Six 3.175 mm balls in an open bearing must stay 60° apart on a 10 mm pitch circle, because the hub can drop out if they bunch. The spacer goes in last, from behind, over a hexagon 8 mm across its corners that begins 3 mm behind the plane of the balls' centres; it then turns between a 7.5 mm hub and a 12.5 mm ring bore, touching neither, and has to stay between the ring's faces, 1.75 mm in front of that plane and 2.75 mm behind it. It only pushes the balls along, at up to about 320 rpm, in grease and warm soapy water, and 200,000 are needed a year.

With so little load, the job is to snap on and stay on, which suits injection-moulded polyamide 6.

A back ring, 12 mm outside and 8.2 mm in the bore, passes the hexagon and clears the outer ring by 0.25 mm. Six 3.3 mm pockets leave 0.06 mm round each ball, so the balls carry the cage before it can touch either ring.

Two claws rise beside each ball to 1.2 mm in front of the plane. On the hub's side they close over it, by up to 0.22 mm at their ends. They spread as the cage is pressed in and spring back past the ball's widest point; 0.2 mm fillets ease their roots.

To mould these lips without slides, a half-round notch behind each pocket lets a post reach them from the back. The price is a back ring of only about 1 mm² there. A small pad on each web takes an ejector pin, and the inner and outer walls have 1° of draft.

The model, in FreeCAD:

```python
"""Cage."""

import FreeCAD as App
import Part
from FreeCAD import Vector
from math import hypot, radians, tan

BALLS = 6
PITCH_D = 10
CAGE_D = 12  # leaves room to swell when wet
CAGE_BORE = 8.2  # passes over the hub's hexagon
CAGE_BACK = -2.5
DRAFT = 1
POCKET_D = 3.3
MOUTH_OFFSET = 0.45  # outward of the ball: the claws close over it toward the hub only
CLAW_TOP = 1.2
CLAW_TIP_D = 4
CLAW_ROOT_D = 4.2
CLAW_FILLET = 0.2
WEB_TOP = -0.3
PAD_D = 0.8  # ejector pads
PAD_PITCH_D = 10.8
PAD_H = 0.4
NOTCH_IN = 0.15  # inside the pitch circle: a notch in the bore frees each pocket's lips from the mould
SHUT_OFF = 3  # draft where the mould's halves meet in the notches
SPACING = 360 / BALLS

ORIGIN = Vector(0, 0, 0)
Y_AXIS = Vector(0, 1, 0)
Z_AXIS = Vector(0, 0, 1)


def notch_side():
    """What lies on the hub's side of the back ring, at a pocket."""
    box = Part.makeBox(
        POCKET_D, PITCH_D, PITCH_D, Vector(-POCKET_D, -PITCH_D / 2, -PITCH_D / 2)
    )
    return box.rotated(ORIGIN, Y_AXIS, -SHUT_OFF).translated(Vector(-NOTCH_IN, 0, 0))


def pocket():
    """A ball's seat, with its mouth to the front and its notch to the back."""
    r = POCKET_D / 2
    back_r = r - CAGE_BACK * tan(radians(SHUT_OFF))
    cone = Part.makeCone(back_r, r, -CAGE_BACK, Vector(0, 0, CAGE_BACK))
    notch = cone.common(notch_side())
    mouth_r = hypot(r, MOUTH_OFFSET)
    start = Vector(0, -r, 0)
    end = Vector(0, r, 0)
    outer = Part.Arc(start, Vector(r, 0, 0), end)
    inner = Part.Arc(end, Vector(MOUTH_OFFSET - mouth_r, 0, 0), start)
    mouth = Part.Face(Part.Wire([outer.toShape(), inner.toShape()]))
    seat = Part.makeSphere(r).cut(
        Part.makeCylinder(mouth_r, POCKET_D, Vector(MOUTH_OFFSET, 0, 0))
    )
    return mouth.extrude(Vector(0, 0, CLAW_TOP)).fuse(seat).fuse(notch)


def at_pockets(shape):
    """The shape, repeated at each ball."""
    first = shape.translated(Vector(PITCH_D / 2, 0, 0))
    return [first.rotated(ORIGIN, Z_AXIS, i * SPACING) for i in range(BALLS)]


# Back plate, with a collar round each ball
collar = Part.makeCone(
    CLAW_ROOT_D / 2, CLAW_TIP_D / 2, CLAW_TOP - WEB_TOP, Vector(0, 0, WEB_TOP)
)
plate = Part.makeCylinder(PITCH_D, WEB_TOP - CAGE_BACK, Vector(0, 0, CAGE_BACK))
cage = plate.fuse(at_pockets(collar))
roots = [  # the collars' roots
    edge
    for edge in cage.Edges
    if isinstance(edge.Curve, Part.Circle)
    and abs(edge.Curve.Radius - CLAW_ROOT_D / 2) < 1e-6
]
cage = cage.makeFillet(CLAW_FILLET, roots)

# Trimmed to pass between the rings, which leaves two claws of each collar
inset = (CLAW_TOP - CAGE_BACK) * tan(radians(DRAFT))
profile = Part.makePolygon(
    [
        Vector(CAGE_BORE / 2, 0, CAGE_BACK),
        Vector(CAGE_D / 2, 0, CAGE_BACK),
        Vector(CAGE_D / 2 - inset, 0, CLAW_TOP),
        Vector(CAGE_BORE / 2 + inset, 0, CLAW_TOP),
        Vector(CAGE_BORE / 2, 0, CAGE_BACK),
    ]
)
ring = Part.Face(profile).revolve(ORIGIN, Z_AXIS, 360)
cage = cage.common(ring).cut(at_pockets(pocket()))

# An ejector pad on each web
pad = Part.makeCylinder(PAD_D / 2, PAD_H, Vector(PAD_PITCH_D / 2, 0, WEB_TOP))
pads = [pad.rotated(ORIGIN, Z_AXIS, (i + 0.5) * SPACING) for i in range(BALLS)]

result = cage.fuse(pads).removeSplitter()
Part.show(result)
```
